A small service door in a robot's side needs something to pull it open by. The door is flat 1.5 mm steel sheet, painted, flush with the skin and hinged along its rear edge. Its free front edge is 113 mm from the hinge and straight for some 75 mm.

A magnetic catch holds it with 8 N near that free edge. One fingertip should be enough, but design for a careless pull of 30 N. The robot drives between the legs of stands, and its bumpers stand 15 mm out from the skin, so stay inside that line. Indoor use, 200 a year.

A fingertip and 8 N don't justify a bought handle with screws through the door. A folded tab does the job: a strip of DC01, 20 mm long and 1.5 mm thick like the door, laser-cut, folded once and welded on by its edge. It is then painted with the door.

It stands 10 mm out from the door, inside the 15 mm bumper line. From there a 9 mm lip turns back toward the hinge, with 8.5 mm between lip and door for the tip of a finger. The tab sits close to the free edge, where the pull has nearly the full lever about the hinge.

With 30 N near the end of the lip, about 8 mm from the upright, the root sees 0.24 Nm. On a section 20 mm wide and 1.5 mm thick that is 32 MPa, so neither tab nor weld is troubled.

CAD program (CadQuery, mm):

```python
"""Door grip. A folded tab; a fingertip hooks behind its lip."""

import cadquery as cq

SKIN = 1.5
GRIP = (9, 10, 20)

lip, out, length = GRIP

# The section of a folded strip
grip = (
    cq.Workplane("XY")
    .polyline([
        (-lip, -out),
        (0, -out),
        (0, 0),
        (-SKIN, 0),
        (-SKIN, SKIN - out),
        (-lip, SKIN - out),
    ])
    .close()
    .extrude(length)
)

# The fold, round outside and inside
grip = grip.edges(cq.selectors.NearestToPointSelector((0, -out, length / 2))).fillet(2 * SKIN)
grip = grip.edges(cq.selectors.NearestToPointSelector((-SKIN, SKIN - out, length / 2))).fillet(SKIN)

result = grip
```
